Each folding arm of a small quadcopter has a lower half that holds the motor and turns on the body; 400,000 are needed a year. Heights are from the ground. The pivot post is 3.4 mm across, tapers 0.6° a side and runs from 12.2 to 17.4; a guard wall circles it at 4.1 radius. Stops meet the arm's flanks 2.6 from its centreline. The motor stands upright 14.85 from the pivot, a can of 6 x 15 with its bottom at 7.7. Two 0.6 mm leads go from its bottom end to the hub, out of sight. The upper half meets this one at 16.1. At the pod's outer end it has an eye 2.8 wide with its lower edge at 14.95, 3.9 from the motor axis; at the hub it hangs a spring nose 2.3 wide on a tongue 2.9 wide, 185° anticlockwise from the beam as seen from above. Its roof over the hub is at 17.8. Two guides, 2.4 long and centred 7.2 from the pivot, reach down to 14.9 just inside the beam's side walls. A rubber foot with a 1.6 stem and 2.2 head plugs in below, at 3.4. Stall torque is 1.7 mN m, and falls are frequent.

The cup has to stay slim round the motor. Its wall is about 0.75 mm near the top and thins to about 0.55 beside the bottom of the can, so I mould it in PA6, which fills thin walls and is tough in a fall.

Four flats, 5.91 mm apart and 6 long, squeeze the can above a ledge. They need no glue and allow for nylon's swelling. Three slots, 1.2 wide, let cooling air in. The leads turn under the motor, climb a duct on the pivot side and lie in the hollow beam. Round the pivot a 0.6 mm sleeve runs on the post with 0.1 mm of clearance a side and keeps them out of the bore.

A barb, 2.4 wide, overlaps the upper half's eye by 0.3 mm. The hub's floor has a 2.6 mm slot that guides the sides of the spring nose. All of it opens along the motor axis, so the mould needs no slide.

CAD program (CadQuery, mm):

```python
"""Arm lower."""

import math
import cadquery as cq

ROTOR_PITCH = 54
PIVOT_PITCH = 33
ARM = (ROTOR_PITCH - PIVOT_PITCH) / math.sqrt(2)
WALL = 0.9
DRAFT = 1
FINE_DRAFT = 0.6  # ribs, posts and bores
PLAY = 0.2
LEAD_IN = 0.3
HUB_R = 3.9
POST_D = 3.4
HUB_WALL, SLEEVE_T = 0.7, 0.6  # the leads lie between the hub's wall and a sleeve round the post
TONGUE_AT = 185
TONGUE_HALF = 22
NOSE_W, NOSE_PLAY = 2.3, 0.15  # its flat sides slide in a slot in the hub's floor, which takes the side load off the tongue
ARM_Z, SPLIT_Z, ARM_TOP = 12.2, 16.1, 18.7
BEAM_W = 5.2
POD_R = 3.85
POD_Z = 3.4
CUP = [(3.75, 11), (3.55, 7.5), (3, 4)]  # radius, height
SLOT_W, SLOT_TOP, SLOT_R = 1.2, 11.2, 2.85
DUCT_W, DUCT_OUT, DUCT_Z = 3.3, 4.9, 5.9
LOOP_R = 4.65
BARB_W = 2.4
BARB_Z = 15.1
BARB = 0.3
GUIDE_X = 7.2
GUIDE_L = 2.4
GUIDE_T = 0.8
STEM_D = 1.6
STEM_L = 1.1
MOTOR_D, MOTOR_L, MOTOR_TOP = 6, 15, 22.7
MOTOR_Z = MOTOR_TOP - MOTOR_L
MOTOR_FIT = 0.09
SEAT_L = 6


def lean(height, angle=DRAFT):
    return height * math.tan(math.radians(angle))


def polar(r, angle):
    return r * math.cos(math.radians(angle)), r * math.sin(math.radians(angle))


def turned(profile):
    """A profile of (radius, height), revolved about z."""
    return cq.Workplane("XZ").polyline(profile).close().revolve(360, (0, 0, 0), (0, 1, 0))


def block(xs, ys, zs, taper=0):
    """A block between two values of x, y and z, which narrows by taper from the first z to the second."""
    length, width = abs(xs[1] - xs[0]), abs(ys[1] - ys[0])
    narrower = 2 * lean(abs(zs[1] - zs[0]), taper)
    return (
        cq.Workplane("XY", origin=(sum(xs) / 2, sum(ys) / 2, zs[0]))
        .rect(length, width)
        .workplane(offset=zs[1] - zs[0])
        .rect(length - narrower, width - narrower)
        .loft(ruled=True)
    )


def across(width, middle=0):
    return middle - width / 2, middle + width / 2


def post_r(z):
    """The pivot post narrows upward with its draft."""
    return POST_D / 2 - lean(z - ARM_Z, FINE_DRAFT)


def arm_half(to_z, beam_wall=0.0, hub_wall=0.0):
    """The hub and the beam that runs from it to the pod, from the split to the height to_z, with their draft."""
    r = HUB_R - hub_wall
    hub = turned([(0, to_z), (r - lean(abs(to_z - SPLIT_Z), FINE_DRAFT), to_z), (r, SPLIT_Z), (0, SPLIT_Z)])
    return hub.union(block((0, ARM), across(BEAM_W - 2 * beam_wall), (SPLIT_Z, to_z), FINE_DRAFT))


def motor_seat():
    """The cup's bore. Four flats between the slots grip the can over a ledge, and still do when the nylon has swollen."""
    bore, floor_z, flats = MOTOR_D / 2 + 0.01, POD_Z + STEM_L, MOTOR_D - MOTOR_FIT
    seat = (
        cq.Workplane("XY", origin=(0, 0, POD_Z))
        .polygon(4, flats * math.sqrt(2))
        .workplane(offset=MOTOR_Z + SEAT_L - POD_Z)
        .polygon(4, flats * math.sqrt(2))
        .workplane(offset=SPLIT_Z - MOTOR_Z - SEAT_L)
        .polygon(4, (flats + 0.5) * math.sqrt(2))
        .loft(ruled=True)
    )
    return seat.intersect(turned([(0, POD_Z), (STEM_D / 2, POD_Z), (STEM_D / 2, floor_z), (1.9, floor_z), (2.15, MOTOR_Z), (bore, MOTOR_Z),
                                  (bore + lean(SPLIT_Z - MOTOR_Z, FINE_DRAFT), SPLIT_Z - LEAD_IN), (bore + 0.17, SPLIT_Z), (0, SPLIT_Z)]))


def pivot_bore():
    """It follows the post with the same draft."""
    top = ARM_TOP - WALL
    return turned([(0, ARM_Z), (post_r(ARM_Z) + PLAY / 2 + LEAD_IN, ARM_Z), (post_r(ARM_Z + LEAD_IN) + PLAY / 2, ARM_Z + LEAD_IN), (post_r(top) + PLAY / 2, top), (0, top)])


def pivot_sleeve():
    """It keeps the leads off the post, and reaches the roof of the upper half."""
    top, outer = ARM_TOP - WALL, PLAY / 2 + SLEEVE_T
    return turned([(0, ARM_Z), (post_r(ARM_Z) + outer, ARM_Z), (post_r(top) + outer, top), (0, top)])


def cup_room():
    """The inside of the lower half: wire channel and duct, motor seat and the hole for the foot."""
    room = arm_half(ARM_Z + WALL, WALL, HUB_WALL)
    for way in (1, -1):  # shoulders that the guides of the upper half bear on
        start = GUIDE_X + GUIDE_L / 2 + 0.06
        room = room.cut(block((start, start + WALL), (way * (BEAM_W / 2 - WALL - GUIDE_T), way * BEAM_W), (ARM_Z, SPLIT_Z), FINE_DRAFT))
    duct_floor = (  # the floor follows the leads round their bend
        cq.Workplane("XZ")
        .polyline([(ARM - DUCT_OUT, DUCT_Z + 2.4), (ARM - 3.3, DUCT_Z + 0.65), (ARM - 2.4, DUCT_Z), (ARM - DUCT_OUT, DUCT_Z)])
        .close()
        .extrude(DUCT_W, both=True)
    )
    duct = block((ARM - DUCT_OUT + WALL - 0.1, ARM), across(DUCT_W - 2 * WALL + 0.2), (SPLIT_Z, DUCT_Z), FINE_DRAFT).cut(duct_floor)
    return room.union(motor_seat().translate((ARM, 0, 0))).union(duct)


def cup_slots():
    """Three slots that cool the motor."""
    slot = block((SLOT_R, POD_R + 1), across(SLOT_W), (SLOT_TOP, POD_Z), -FINE_DRAFT)
    slots = slot
    for turn in (-90, 90):
        slots = slots.union(slot.rotate((0, 0, 0), (0, 0, 1), turn))
    return slots.translate((ARM, 0, 0))


def tongue_gap():
    """Where the tongue of the upper half hangs, and the slot in the floor that guides its nose."""
    reach, floor_z = (POST_D / 2, HUB_R + 1), ARM_Z + WALL
    gap = block(reach, across(2 * (polar(HUB_R, TONGUE_HALF)[1] + PLAY)), (floor_z, SPLIT_Z), -FINE_DRAFT)
    nose_slot = block(reach, across(NOSE_W + 2 * NOSE_PLAY), (ARM_Z, floor_z), -FINE_DRAFT)
    return gap.union(nose_slot).rotate((0, 0, 0), (0, 0, 1), TONGUE_AT)


cup = (
    cq.Workplane("XZ")
    .moveTo(POD_R, SPLIT_Z)
    .spline(CUP, tangents=[(-lean(1), -1), (-0.25, -1)], includeCurrent=True)
    .tangentArcPoint((-0.7, POD_Z - CUP[-1][1]), relative=True)
    .lineTo(0, POD_Z)
    .lineTo(0, SPLIT_Z)
    .close()
    .revolve(360, (0, 0, 0), (0, 1, 0))
)

duct = (
    block((ARM - DUCT_OUT, ARM), across(DUCT_W), (ARM_Z + 0.1, DUCT_Z), DRAFT)
    .faces("<X")
    .edges("not >Z")
    .fillet(0.5)
)

# the loop of the upper half catches it
crest = POD_R + 0.05 + BARB
barb = turned(
    [(POD_R - 0.5, BARB_Z), (crest, BARB_Z), (crest, BARB_Z + 0.25), (POD_R - 0.05, SPLIT_Z), (POD_R - 0.5, SPLIT_Z)]
).intersect(block((0, LOOP_R), across(BARB_W), (BARB_Z, SPLIT_Z)))

arm = (
    arm_half(ARM_Z)
    .union(duct)
    .union(cup.translate((ARM, 0, 0)))
    .union(barb.translate((ARM, 0, 0)))
    .cut(cup_room())
    .cut(cup_slots())
    .cut(tongue_gap())
    .union(pivot_sleeve())
    .cut(pivot_bore())
)

result = arm
```
